- The sliding inner half of a car's steering shaft.
- Datum: the mouth of the outer tube, with the slide shut; positive into the tube.
- Tube: internal spline, module 1, 20 degrees, shift 0.4, 22 places, 21 mm bore, with a flat land 10.6 mm from the axis in place of two grooves. Its grooves stand 0.09 mm off the bare steel teeth on each flank. Stakes fill four grooves from 0 to 2 mm and must stop the shaft after 80 mm of travel.
- Yoke: the same spline, cut for a light press, from -11.5 to 0 mm. It is welded at the -11.5 mm end, where its bore has a 45 degree countersink.
- A bow spring, 34.3 mm long, 5.5 mm wide and 2.7 mm high as fitted, rides in this part and presses on the land.
- 200 N m with 115 N m of bending. Lash under 0.25 degrees, no knocking.
- 50,000 a year.

The part needs strength in a slim section and must weld, so it is tempered 23MnB4 bar, turned and hobbed. Both toothed ends are 24.8 mm over the tips, from 25 mm bar.

Between them a 20 mm waist lets the stakes pass. It ends at 82.3 mm, where the teeth meet the stakes after 80 mm of travel. Its stress is 127 MPa in torsion and 147 MPa in bending, 265 MPa combined, against a yield of 640 MPa. Fillets of 2 mm ease both ends.

The sliding head is 45 mm long. Its teeth get a polyamide film, put on at 0.13 mm and shaved to 0.08 mm, which quietens them and sets the play. Two teeth are left out, with a flat 10.2 mm from the axis that clears the land by 0.4 mm. A 39 x 6 mm pocket there holds the spring. The yoke end is bevelled at 45 degrees and forms a V for the weld with the countersink.

The part in FreeCAD (millimetres):

```python
"""Inner shaft. The tube's mouth is at z = 0. The teeth below are pressed into the shaft yoke, those above the waist slide"""

from math import acos, cos, pi, radians, sin, tan
import FreeCAD as App
import Part
from FreeCAD import Vector

SHAFT_YOKE_ROOT = 25.5
NECK_TO = 40
RECESS = 3
STROKE = 80
MODULE, TEETH, SHIFT, PRESSURE_ANGLE = 1, 22, 0.4, 20  # greased sliding spline
MASTER_W = 6
MASTER_FLAT = 10.2
MASTER_LAND = 10.6
EDGE = 0.5
MOUTH_STAKE = 2
SPLINE_L = 45
WAIST_D = 20
WAIST_ROUND = 2
WELD_BEVEL = 3.5
WAIST_L = STROKE + MOUTH_STAKE + 0.3  # the stakes meet the teeth's ends on the waist's fillet
SEAT_L = NECK_TO - RECESS - SHAFT_YOKE_ROOT
PITCH_R = MODULE * TEETH / 2
TIP_R, ROOT_R = PITCH_R + (1 + SHIFT) * MODULE, PITCH_R - (1.25 - SHIFT) * MODULE
LEAF_T = 1.5
LEAF_LEG = 14
LEAF_R = 40
LEAF_BEND = 9
LEAF_RISE = (LEAF_R - LEAF_T / 2) * (1 - cos(radians(LEAF_BEND / 2))) + LEAF_LEG * sin(radians(LEAF_BEND / 2))
POCKET_L, POCKET_AT, POCKET_FLOOR = 39, WAIST_L + SPLINE_L / 2, MASTER_LAND - LEAF_T - LEAF_RISE


def turned(points):
    """A solid of revolution from (radius, height) corners."""
    corners = [Vector(x, 0, z) for x, z in points + points[:1]]
    return Part.Face(Part.makePolygon(corners)).revolve(Vector(0, 0, 0), Vector(0, 0, 1), 360)


def flank(inner, outer, gap, count=3):
    """Points on an involute flank of the spline, stood off by gap."""
    involute = lambda angle: tan(angle) - angle
    alpha = radians(PRESSURE_ANGLE)
    half = (pi / 2 + 2 * SHIFT * tan(alpha) + 2 * gap / MODULE / cos(alpha)) / TEETH + involute(alpha)
    radii = [inner + (outer - inner) * k / (count - 1) for k in range(count)]
    angles = {r: half - involute(acos(min(1, PITCH_R * cos(alpha) / r))) for r in radii}
    return [(r * cos(a), r * sin(a)) for r, a in angles.items()]


def spline_section(z, inner, outer, gap):
    """The spline's closed outline at height z, as arcs: flank, tip, flank and root of each tooth."""
    points = flank(inner, outer, gap)
    root = (inner * cos(pi / TEETH), inner * sin(pi / TEETH))
    tooth = [(x, -y) for x, y in points] + [(outer, 0)] + points[::-1] + [root]
    turns = [2 * pi * k / TEETH for k in range(TEETH)]
    outline = [Vector(x * cos(a) - y * sin(a), x * sin(a) + y * cos(a), z) for a in turns for x, y in tooth]
    stops = outline[2::2] + outline[:1]
    return Part.Wire([Part.Arc(*arc).toShape() for arc in zip(outline[::2], outline[1::2], stops)])


r, waist, nose, end = TIP_R + 1, WAIST_D / 2, ROOT_R - EDGE, WAIST_L + SPLINE_L

shaft = Part.Face(spline_section(-SEAT_L, ROOT_R, TIP_R, 0)).extrude(Vector(0, 0, SEAT_L + end))

waist_ring = turned([(waist, -EDGE), (r, -EDGE), (r, WAIST_L), (waist, WAIST_L)])
waist_edges = [
    e for e in waist_ring.Edges if isinstance(e.Curve, Part.Circle) and abs(e.Curve.Radius - waist) < 1e-6
]
waist_ring = waist_ring.makeFillet(WAIST_ROUND, waist_edges)
shaft = (
    shaft.cut(waist_ring)
    .cut(turned([(TIP_R - WELD_BEVEL, -SEAT_L), (r, -SEAT_L), (r, WELD_BEVEL + 1 - SEAT_L)]))
    .cut(turned([(nose, end), (r, end - r + nose), (r, end)]))
)

master_flat = Part.makeBox(MASTER_W, r - MASTER_FLAT, 2 * end, Vector(-MASTER_W / 2, MASTER_FLAT, -end))

w, straight = MASTER_W / 2, (POCKET_L - MASTER_W) / 2
low, high = POCKET_AT - straight, POCKET_AT + straight
a, b = Vector(w, POCKET_FLOOR, low), Vector(w, POCKET_FLOOR, high)
c, d = Vector(-w, POCKET_FLOOR, high), Vector(-w, POCKET_FLOOR, low)
slot = Part.Wire([
    Part.LineSegment(a, b).toShape(),
    Part.Arc(b, Vector(0, POCKET_FLOOR, high + w), c).toShape(),
    Part.LineSegment(c, d).toShape(),
    Part.Arc(d, Vector(0, POCKET_FLOOR, low - w), a).toShape(),
])
pocket = Part.Face(slot).extrude(Vector(0, r - POCKET_FLOOR, 0))

result = shaft.cut(master_flat).cut(pocket).removeSplitter()
Part.show(result)
```
